Small brushless motor, fixed part: it stands on a drone's arm, carries the stator and houses the shaft's bearings. Heights are from the arm's top face, on the motor's axis.

- Arm: 3 mm thick, with a pear-shaped hole, 5.4 mm round with a 2.7 mm nose centred 2 mm to one side. Only the upper 1 mm of the hole is yours.
- Four M2 screws come up through the arm on a 9 mm circle, at 45° to the nose, and end at height 2.0.
- Stator: 5 mm bore, 4 mm high, underside at 3.25. Its coils hang down to 2.6. Its three leads, together 3.2 mm wide, come down on the nose's side, 4.8 mm from the axis, and leave that way at height 1.1.
- Two bearings, 1.5 x 4 x 2. The shaft fixes their outer faces at -1.0 and 7.9.
- The rotating bell is 15.8 mm across and begins at 2.7.

Thrust is 2.2 N upward and peak torque 15 mN·m, at up to 50,000 rpm. We make 8,000 a year.

Both bearings must share one axis with the stator, so this is a turned part: 6061-T6 bar, with the foot milled and tapped afterwards.

A tube of 4.97 mm fits the stator's 5 mm bore with room for adhesive, and a 6 mm step at height 3.25 sets the stator's height. The bearings press lightly into 3.99 mm seats at the two ends. The 3.2 mm bore between them leaves a shoulder for each. About 0.5 mm of wall remains round the upper one.

The foot is a cross, 13 mm over its arms and 2 mm thick, with material only where the four screws are. They end flush with its top, 0.6 mm below the coils.

Under the foot a pear-shaped peg, 1 mm deep and 0.04 mm free all round, centres the motor and sets its angle. It also houses half of the lower bearing, which lets the bearings stand 6.9 mm apart in so low a motor.

The model, in CadQuery:

```python
"""Motor base."""

import math
import cadquery as cq

M2 = 2
PILOT_D, PILOT_L, PILOT_NOSE_D, PILOT_NOSE_AT, PILOT_EDGE = 5.4, 1, 2.7, 2, 0.3  # the arm's pear-shaped hole centres and clocks the motor
MOTOR_PLAY = 0.04
MOTOR_PCD = 9
FOOT_T, FOOT_D, FOOT_W, FOOT_BLEND = 2, 13, 3.8, 1.6
STATOR_Z = 3.25
SEAT_D, TUBE_D, TUBE_TOP, TUBE_BORE = 6, 4.97, 7.9, 3.2
BEARING_D = 4
BEARING_W = 2
BEARING_FIT = 0.01
LEAD_IN = 0.2


def polar(r, angle):
    return r * math.cos(math.radians(angle)), r * math.sin(math.radians(angle))


def pear(d, nose_d, length):
    """Two circles on the x axis and their tangents."""
    lean = math.degrees(math.acos((d - nose_d) / 2 / length))
    nose_x, nose_y = polar(nose_d / 2, lean)
    return (
        cq.Workplane("XY")
        .moveTo(*polar(d / 2, lean))
        .threePointArc((-d / 2, 0), polar(d / 2, -lean))
        .lineTo(length + nose_x, -nose_y)
        .threePointArc((length + nose_d / 2, 0), (length + nose_x, nose_y))
        .close()
    )


def pilot_peg(play):
    outline = pear(PILOT_D - 2 * play, PILOT_NOSE_D - 2 * play, PILOT_NOSE_AT)
    return outline.extrude(-PILOT_L).faces("<Z").edges().chamfer(PILOT_EDGE)


MOTOR_HOLES = [polar(MOTOR_PCD / 2, 45 + 90 * k) for k in range(4)]
BEARINGS_Z = (-PILOT_L, TUBE_TOP - BEARING_W)


def foot():
    return (
        cq.Workplane("XY")
        .slot2D(FOOT_D, FOOT_W, 45)
        .extrude(FOOT_T)
        .union(cq.Workplane("XY").slot2D(FOOT_D, FOOT_W, -45).extrude(FOOT_T))
        .edges("|Z")
        .filter(lambda e: math.hypot(e.Center().x, e.Center().y) < 0.8 * FOOT_W)
        .fillet(FOOT_BLEND)
    )


base = (
    foot()
    .union(cq.Workplane("XY").circle(SEAT_D / 2).extrude(STATOR_Z))
    .union(cq.Workplane("XY").circle(TUBE_D / 2).extrude(TUBE_TOP))
    .union(pilot_peg(MOTOR_PLAY))
    .cut(cq.Workplane("XY", origin=(0, 0, -PILOT_L)).circle(TUBE_BORE / 2).extrude(PILOT_L + TUBE_TOP))
)
for z in BEARINGS_Z:
    base = base.cut(
        cq.Workplane("XY", origin=(0, 0, z)).circle((BEARING_D - BEARING_FIT) / 2).extrude(BEARING_W)
    )

base = base.faces(">Z").edges().chamfer(LEAD_IN / 2)
base = (
    base.faces("<Z")
    .edges("%CIRCLE")
    .filter(lambda e: abs(2 * e.radius() - BEARING_D) < 0.1)
    .chamfer(LEAD_IN / 2)
)

result = base.cut(cq.Workplane("XY").pushPoints(MOTOR_HOLES).circle(M2 / 2).extrude(FOOT_T))
```
